This link of a welding robot joins the shoulder gearbox to the elbow gearbox and swings beside the machine. Datum: the shoulder axis, with x toward the elbow and z outward.

- Shoulder gearbox: face at z = 160 mm, rim 222 mm across, twelve M16 threads on a 150 mm circle.
- Elbow gearbox: axis at x = 900, face at z = 160, rim 160 mm across, twelve M12 threads on a 112 mm circle.
- Screws can be reached from outside only. Grease must drain through the middle of each face.
- Peak torque: 7,500 N m at the shoulder, 2,800 N m at the elbow.
- End stops strike the link: 67 kN at 178 mm from the shoulder axis, 7° off the link's line toward -y, z = 119; and 60 kN at x = 765, on a pin from z = 102 to 136.
- Elsewhere, keep beyond z = 152.
- A 38 mm hose runs up the outer side.
- To set each joint's zero, a 6 mm gauge blade needs a notch in the inner side beside each gearbox: from y = -116 outward at the shoulder, from y = 85 outward at the elbow.
- 400 a year.

Stiffness between two gearboxes calls for a closed box, so I cast it hollow in ductile iron with 15 mm walls. Sand moulds with three cores suit 400 a year. One core forms the hollow, and two form pockets open to the outside, through which the screws are tightened. Under their heads 24 mm of iron is left.

The box narrows from 272 mm at the foot to about 160 by 103 mm. There its section modulus is near 200,000 mm³, so even the shoulder stop's 67 × 178 = 11,900 N m would give about 60 MPa.

Both gearbox seats are milled from one side, 6 mm deep, which keeps the axes parallel. Two lugs reach inward to the stops. The shoulder lug has a thickened wall behind it. The elbow lug is 38 mm across at its tip and flares once it is past the pin's head. Two 50 mm windows serve the main core and are plugged later. Flat pads with M6 threads carry the hose clamps.

The model, in CadQuery:

```python
"""Lower arm."""

import math
import cadquery as cq

TAP_DRILL = {6: 5}
CLEARANCE = {12: 13.5, 16: 17.5}
STOCK = 4  # machining allowance on castings
DRAFT = 2
GREASE_THREAD = 6  # DIN 71412 nipples and their drain plugs
NOTCH_WIDTH, NOTCH_LENGTH = 6, 24
LOWER_ARM = 900
CLAMP_THREAD = 6
J2_OUTPUT_BOLTS = (16, 150, 12, 15)  # size, across, count, start
J2_FACE = 160
J2_STOP_RADIUS, J2_LUG_ANGLE, J2_LUG_BACKING = 178, -7, (110, 190)  # the arm's wall is thicker behind the lug: diameter, z
J2_LUG = [(44, 36, 6, 100), (47, 39, 7, 140), (74, 68, 22, 170)]  # (length, width, corner, z) from its tip to its root
ARM_MID, ARM_WALL, ARM_FLOOR = 220, 15, 184
ARM_ROWS = [(-136, -136, 136, 160, 284, 3.4, ARM_MID), (40, -134, 134, 160, 288, 3.4, ARM_MID), (160, -116, 116, 163, 290, 3.2, ARM_MID), (320, -96, 96, 166, 288, 3.1, ARM_MID),
            (540, -82, 82, 167, 277, 3.1, ARM_MID), (720, -80, 80, 165, 268, 3.1, ARM_MID), (860, -100, 100, 162, 268, 3.4, ARM_MID), (LOWER_ARM + 102, -102, 102, 162, 268, 3.4, ARM_MID)]
ARM_ENDS = dict(start=(136, "z"), end=(102, "z"))
ARM_ROOM_ROWS = [(128, -104, 104, 177, 275, 3.2, ARM_MID), *((x, y0 + ARM_WALL, y1 - ARM_WALL, z0 + ARM_WALL, z1 - ARM_WALL, n, mid) for x, y0, y1, z0, z1, n, mid in ARM_ROWS[3:6]), (802, -72, 72, 179, 253, 3.2, ARM_MID)]
ARM_HUBS = ((0, 256, 212), (LOWER_ARM, 190, 156))  # x, boss, pocket
ARM_RIM, ARM_GATE = 154, (32, 19)  # the gate leaves a flat pad under the shoulder
WINDOW_D, WINDOW_AT, WINDOW_FACE = 50, ((265, -26), (690, -18)), 165  # the core's two windows
CLAMP_AT, CLAMP_FACE = ((330, 34), (770, 26)), (287, 272)
J3_OUTPUT_BOLTS = (12, 112, 12, 15)
J3_SEAT, J3_FACE = 102, 160
STOP_LUG = 38
J3_LUG_ROOT = [(STOP_LUG, 136), (68, 170)]  # past the pins' heads the lug flares into the arm's wall
LUG_GAP = 8
J3_STOP_RADIUS = 135
J3_LUG_AT = (LOWER_ARM - J3_STOP_RADIUS, 0)


def rounded_wire(length, width, radius, z, at=(0, 0)):
    wire = cq.Workplane("XY", origin=(*at, z)).rect(length, width).val()
    return wire.fillet2D(radius, wire.Vertices())


def boss(d, root, tip, at=(0, 0), edge=3):
    """A cast boss that is d across at its tip, and widens toward its root by the draft."""
    wide = d + 2 * abs(tip - root) * math.tan(math.radians(DRAFT))
    return (
        cq.Workplane("XZ")
        .polyline([(0, root), (wide / 2, root), (d / 2, tip), (0, tip)])
        .close()
        .revolve(360, (0, 0, 0), (0, 1, 0))
        .faces(">Z" if tip > root else "<Z")
        .edges()
        .fillet(edge)
        .translate((*at, 0))
    )


def pad(length, width, radius, root, tip, at=(0, 0)):
    """An oblong boss with draft."""
    grow = abs(tip - root) * math.tan(math.radians(DRAFT))
    wires = [rounded_wire(length + 2 * grow, width + 2 * grow, radius + grow, root, at), rounded_wire(length, width, radius, tip, at)]
    return cq.Workplane(obj=cq.Solid.makeLoft(wires, True))


def pocket(length, width, radius, top, floor, at):
    return cq.Workplane(obj=cq.Solid.extrudeLinear(rounded_wire(length, width, radius, top, at), [], cq.Vector(0, 0, floor - top)))


def bore(d, top, floor, *points):
    return cq.Workplane("XY", origin=(0, 0, top)).pushPoints(points).circle(d / 2).extrude(floor - top)


def seat(d, top, floor, at, lead):
    """A bore from below, with a lead-in chamfer."""
    return (
        cq.Workplane("XZ")
        .polyline([(0, top), (d / 2 + lead, top), (d / 2, top + lead), (d / 2, floor), (0, floor)])
        .close()
        .revolve(360, (0, 0, 0), (0, 1, 0))
        .translate((*at, 0))
    )


def tapped(size, top, floor, drill, *points):
    """Threaded holes whose core holes break through."""
    return bore(size, top, floor, *points).union(bore(TAP_DRILL[size], top, drill, *points))


def section(x, y0, y1, z0, z1, n, mid, slope):
    """The outline across x: y0 to y1 wide at height mid, z0 to z1 high, n its fullness. Both halves lean in by the draft."""
    y, half, edges = (y0 + y1) / 2, (y1 - y0) / 2, []
    for high in (z1 - mid, z0 - mid):
        lean = min(slope * abs(high), 0.6 * half)
        turns = [k * math.pi / 400 for k in range(401)]
        rise = [abs(math.sin(t)) ** (2 / n) if 0 < k < 400 else 0 for k, t in enumerate(turns)]
        fine = [cq.Vector(x, y + (half - lean * r) * math.copysign(abs(math.cos(t)) ** (2 / n), math.cos(t)), mid + high * r) for t, r in zip(turns, rise)]
        run = [0]
        for a, b in zip(fine, fine[1:]):
            run.append(run[-1] + (b - a).Length)
        points, i = [fine[0]], 0
        for k in range(1, 12):
            s = run[-1] * k / 12
            while run[i + 1] <= s:
                i += 1
            points.append(fine[i] + (fine[i + 1] - fine[i]) * ((s - run[i]) / (run[i + 1] - run[i])))
        points.append(fine[-1])
        ways = [cq.Vector(0, -lean, way * high).normalized() * (run[-1] / 12) for way in (1, -1)]
        edges.append(cq.Edge.makeSpline(points, tangents=ways, parameters=list(range(13)), scale=False))
    return cq.Wire.assembleEdges(edges)


def rounded(row, depth, how):
    """Rows that close an end over depth: as a barrel about "z", or "flat" with an edge of that radius."""
    x, y0, y1, z0, z1, n, mid = row
    y, out = (y0 + y1) / 2, []
    for f in (0.12, 0.2, 0.3, 0.4, 0.5, 0.6, 0.7, 0.8, 0.87, 0.93, 0.97, 0.99, 1):
        fy, fz = {"z": (f, 1 - (1 - f) ** 4 * 1.3), "flat": (1, 1)}[how]
        edge = abs(depth) * (1 - f) * (how == "flat")
        out.append((x + depth * (1 - math.sqrt(1 - f * f)), y + (y0 - y) * fy + edge, y + (y1 - y) * fy - edge, mid + (z0 - mid) * fz + edge, mid + (z1 - mid) * fz - edge, n, mid))
    return out


def even(rows):
    """Rows at even steps, on curves that pass through the given ones and never overshoot them."""
    steps = [math.hypot(b[0] - a[0], max(abs(v - u) for u, v in zip(a[1:5], b[1:5]))) for a, b in zip(rows, rows[1:])]
    rates = [[(v - u) / h for u, v in zip(a, b)] for a, b, h in zip(rows, rows[1:], steps)]
    slopes = [rates[0], *([2 * p * q / (p + q) if p * q > 0 else 0 for p, q in zip(a, b)] for a, b in zip(rates, rates[1:])), rates[-1]]
    out, count = [], min(max(round(sum(steps) / 15), 20), 56)
    for i in range(count):
        s, k = i * sum(steps) / (count - 1), 0
        while k < len(steps) - 1 and s > steps[k]:
            s, k = s - steps[k], k + 1
        t, h = s / steps[k], steps[k]
        out.append([(1 + 2 * t) * (1 - t) ** 2 * a + t * (1 - t) ** 2 * h * p + t * t * (3 - 2 * t) * b + t * t * (t - 1) * h * q for a, b, p, q in zip(rows[k], rows[k + 1], slopes[k], slopes[k + 1])])
    return out


def body(rows, start, end):
    """A smooth solid along x through rows (x, y0, y1, z0, z1, n, mid); start and end close it."""
    rows = even([*rounded(rows[0], *start), *rows[1:-1], *rounded(rows[-1], -end[0], end[1])[::-1]])
    near = [(rows[max(k - 1, 0)], rows[min(k + 1, len(rows) - 1)]) for k in range(len(rows))]
    steep = [min(math.hypot(1, max(abs(b[1] - a[1]), abs(b[2] - a[2])) / (b[0] - a[0])), 4) for a, b in near]
    return cq.Workplane(obj=cq.Solid.makeLoft([section(*row, math.tan(math.radians(DRAFT)) * s) for row, s in zip(rows, steep)]))


def lower_arm_outside():
    arm = body(ARM_ROWS, **ARM_ENDS)
    for x, across, _ in ARM_HUBS:
        arm = arm.union(boss(across - 6, ARM_MID - 8, ARM_RIM - STOCK, (x, 0)))
    arm = arm.union(boss(STOP_LUG, ARM_MID - 36, J3_SEAT + LUG_GAP, J3_LUG_AT, 6))
    (d0, z0), (d1, z1) = J3_LUG_ROOT
    arm = arm.union(cq.Workplane(obj=cq.Solid.makeCone(d0 / 2, d1 / 2, z1 - z0, cq.Vector(*J3_LUG_AT, z0))))
    lug = cq.Workplane(obj=cq.Solid.makeLoft([rounded_wire(*level, (J2_STOP_RADIUS, 0)) for level in J2_LUG], True))
    arm = arm.union(lug.rotate((0, 0, 0), (0, 0, 1), J2_LUG_ANGLE))
    for at in WINDOW_AT:
        arm = arm.union(boss(WINDOW_D + 10, WINDOW_FACE + 14, WINDOW_FACE - 3, at))
    for at, z in zip(CLAMP_AT, CLAMP_FACE):
        arm = arm.union(pad(30, 48, 12, ARM_MID + 10, z + 2.5, at))
    return arm


def lower_arm_room():
    hollow = body(ARM_ROOM_ROWS, start=(20, "flat"), end=(16, "flat"))
    for at in WINDOW_AT:
        hollow = hollow.union(boss(WINDOW_D - 9, ARM_MID - 20, WINDOW_FACE - 40, at))
    backing = boss(J2_LUG_BACKING[0], J2_FACE, J2_LUG_BACKING[1], (J2_STOP_RADIUS, 0), 6)
    return hollow.cut(backing.rotate((0, 0, 0), (0, 0, 1), J2_LUG_ANGLE))


# casting
gate = pad(80, ARM_GATE[0], 8, ARM_MID, ARM_MID - ARM_GATE[1], (ARM_ROWS[0][0], 0)).intersect(
    cq.Workplane("XY", origin=(ARM_ROWS[0][0], 0, 0)).box(-ARM_ROWS[0][0], 100, ARM_MID, centered=(False, True, False))
)
arm = lower_arm_outside().union(gate).cut(lower_arm_room())
for x, _, across in ARM_HUBS:
    arm = arm.cut(boss(across - 8, 312, ARM_FLOOR + STOCK, (x, 0), 4))

# rims and reducer seats
for x, across, _ in ARM_HUBS:
    arm = arm.cut(bore(across + 6, ARM_RIM - STOCK - 1, ARM_RIM, (x, 0)))
arm = arm.cut(seat(222, ARM_RIM, J2_FACE, (0, 0), 1)).cut(seat(160, ARM_RIM, J3_FACE, (LOWER_ARM, 0), 1))

# windows
for at in WINDOW_AT:
    arm = arm.cut(bore(WINDOW_D + 14, WINDOW_FACE - 8, WINDOW_FACE, at))
    arm = arm.cut(seat(WINDOW_D, WINDOW_FACE, WINDOW_FACE + 10, at, 0.5))

# notches for the mastering gauge
for at in ((0, -116 - NOTCH_LENGTH / 2), (LOWER_ARM, 85 + NOTCH_LENGTH / 2)):
    arm = arm.cut(pocket(NOTCH_WIDTH, NOTCH_LENGTH, NOTCH_WIDTH / 2 - 0.001, ARM_RIM, ARM_RIM + 6, at))

# floors and bolt holes of the reducers
for (size, across, count, start), face, x, floor_d in ((J2_OUTPUT_BOLTS, J2_FACE, 0, 190), (J3_OUTPUT_BOLTS, J3_FACE, LOWER_ARM, 134)):
    arm = arm.cut(bore(floor_d, ARM_FLOOR + STOCK + 1, ARM_FLOOR, (x, 0)))
    arm = arm.cut(
        cq.Workplane("XY", origin=(x, 0, ARM_FLOOR))
        .polarArray(across / 2, start, 360, count)
        .circle(CLEARANCE[size] / 2)
        .extrude(face - ARM_FLOOR)
    )

# clamp faces and their threads
for (x, y), z in zip(CLAMP_AT, CLAMP_FACE):
    arm = arm.cut(pocket(52, 84, 25, z + 5, z, (x, y)))
    arm = arm.cut(tapped(CLAMP_THREAD, z, z - 12, z - 26, (x, y - 12), (x, y + 12)))

# drains
arm = arm.cut(tapped(GREASE_THREAD, ARM_FLOOR, ARM_FLOOR - 10, J2_FACE - 2, (0, 0), (LOWER_ARM, 0)))

result = arm
```
